Behind the contact housing of a 16 A connector, three insulated cores fan in from a PVC-jacketed cable and need fixing before the outer grip is moulded over them. With the mating face as datum, a two-piece rigid holder, 25 x 17.6 mm, ends at 31 mm, and the 11 mm jacket starts at 45 mm. The cores are 3.9 mm across and leave the holder at (3.8, 4), (−9.2, 4) and (−2.7, −4).

The outer grip will measure 30 x 23 mm at 32.5 mm, 27.5 x 21.5 mm at 35 mm, 24 x 20 mm at 38 mm, 26 x 23 mm at 44 mm and 24.5 x 21.5 mm at 45.5 mm, then close in to a round tail of 17 mm by 48 mm. Its skin should stay under 6 mm thick and must lock to this part. The part backs the holder against a 60 N push and helps to pass a 100 N cord pull from the jacket. 200,000 a year.

The part has to fuse to a PVC jacket and to the skin that follows, so it is flexible PVC, shot in place round the cores. Nothing is threaded, and the melt fills the gaps between the cores.

It starts flush against the holder at 24.6 x 15 mm. The first grooves open onto the holder's face, so the part itself backs all but 3.4 mm of that width above the middle plane, and only the middle 11.6 mm below it; the skin fills the rest. About 200 mm² of PVC is left to bear on, so 60 N presses with only 0.3 MPa. It narrows to 20 x 15 mm at 38 mm, following the grip's waist, and is 20 x 17 mm at 44 mm. Up to there, that leaves a skin of about 1.3 to 4 mm, measured square to its surface and thinnest at the sides near 35 mm. A neck, 13.6 mm across, runs to 50 mm and so holds the first 5 mm of the jacket; the skin round it is about 1.2 mm at its thinnest. Just before the neck, though, the grip closes in faster than this part, and the skin thins to about 0.7 mm at the corners, near 47.5 mm. That is its weakest spot; a neck that starts at 47 mm would bring it back to 1.2 mm.

Cross grooves 2 mm wide, at 32, 36 and 40 mm, core out the thick places. The skin flows into them and is keyed against a pull. They open from the middle plane with 0.6° draft, so two mould halves release them.

CAD program (CadQuery, mm):

```python
"""Connector inner mould."""

from math import cos, radians, sin, tan
import cadquery as cq

DRAFT = 0.6
SIDE_DRAFT = 2  # the narrow sides, from the parting
POLE_PITCH, EARTH_OFFSET = 13, 8
NOSE_W = 28
NOSE_H = 20
CORD_D = 11
CORE_D = 3.9
WIRE_D = 2.4
LAY_ANGLE = {"Line": 30, "Neutral": 150, "Earth": 270}
FAN_START, JACKET_END, SPLAY_R = 32, 45, 3  # the cores fan out between these
EARTH_BOW = 1.6  # slack, so that a pull comes on line and neutral before earth
TAIL_END = 68
CONNECTOR_INNER = [(31, 24.6, 15, 3), (35, 24.6, 15, 3), (38, 20, 15, 3), (44, 20, 17, 3)]
INNER_NECK = [(z, 13.6, 13.6, 6) for z in (48, 50)]
GROOVE_Z, GROOVE_W, GROOVE_SIDE, GROOVE_MIDDLE = (32, 36, 40), 2, 5.8, 3.4
SPINE_X = -3.9
WIRE_X = SPINE_X + WIRE_D / 2
HOUSING_END = 28
HOLDER_T = 3
POLES = {"Line": (POLE_PITCH / 2, EARTH_OFFSET / 2), "Neutral": (-POLE_PITCH / 2, EARTH_OFFSET / 2), "Earth": (0, -EARTH_OFFSET / 2)}


def fan(pole):
    """A core's middle line from just behind the holder to the jacket."""
    x, y = POLES[pole]
    angle = radians(LAY_ANGLE[pole])
    start = cq.Vector(x + WIRE_X, y, FAN_START)
    end = cq.Vector(SPLAY_R * cos(angle), SPLAY_R * sin(angle), JACKET_END)
    middle = (start + end) * 0.5 + cq.Vector(EARTH_BOW if pole == "Earth" else 0, 0, 0)
    return cq.Edge.makeSpline(
        [start, middle, end],
        tangents=[cq.Vector(0, 0, 1)] * 2,
        parameters=[start.z, middle.z, end.z],
        scale=False,
    )


def cord_end():
    """The jacket's end and the three insulated cores that leave it."""
    start = HOUSING_END + HOLDER_T
    end = cq.Workplane("XY").workplane(offset=JACKET_END).circle(CORD_D / 2).extrude(TAIL_END - JACKET_END)
    for pole, (x, y) in POLES.items():
        core = cq.Workplane("XY", origin=(x + WIRE_X, y, FAN_START)).circle(CORE_D / 2)
        end = end.union(core.sweep(fan(pole)))
        core = cq.Workplane("XY", origin=(x + WIRE_X, y, FAN_START)).circle(CORE_D / 2)
        end = end.union(core.extrude(start - FAN_START))
    return end


def section(z, w, h, r):
    """A rounded rectangle whose narrow sides lean away from the parting."""
    x = w / 2 - h / 2 * tan(radians(SIDE_DRAFT))
    points = [(w / 2, 0), (x, h / 2), (-x, h / 2), (-w / 2, 0), (-x, -h / 2), (x, -h / 2), (w / 2, 0)]
    outline = cq.Sketch().polygon(points).vertices(">Y or <Y").fillet(r).reset()
    return outline.moved(cq.Location(cq.Vector(0, 0, z)))


def groove(plane, x, z, w, h):
    """A cutter that widens by the draft from the parting outwards."""
    spread = NOSE_H * tan(radians(DRAFT))
    return (
        cq.Workplane(plane, origin=(x, 0, z))
        .rect(w, h)
        .workplane(offset=NOSE_H / 2)
        .rect(w + spread, h + spread)
        .loft(ruled=True)
    )


def inner_form():
    form = cq.Workplane("XY").placeSketch(*[section(*row) for row in CONNECTOR_INNER + INNER_NECK]).loft(ruled=True)
    for z in GROOVE_Z:
        for x in (-GROOVE_SIDE - NOSE_W / 2, GROOVE_SIDE + NOSE_W / 2):  # on each side of the earth core
            form = form.cut(groove("XZ", x, z, NOSE_W, GROOVE_W))
        if z < GROOVE_Z[-1]:  # between line and neutral
            form = form.cut(groove("ZX", WIRE_X / 2, z, GROOVE_W, GROOVE_MIDDLE))
    return form


result = inner_form().cut(cord_end())
```
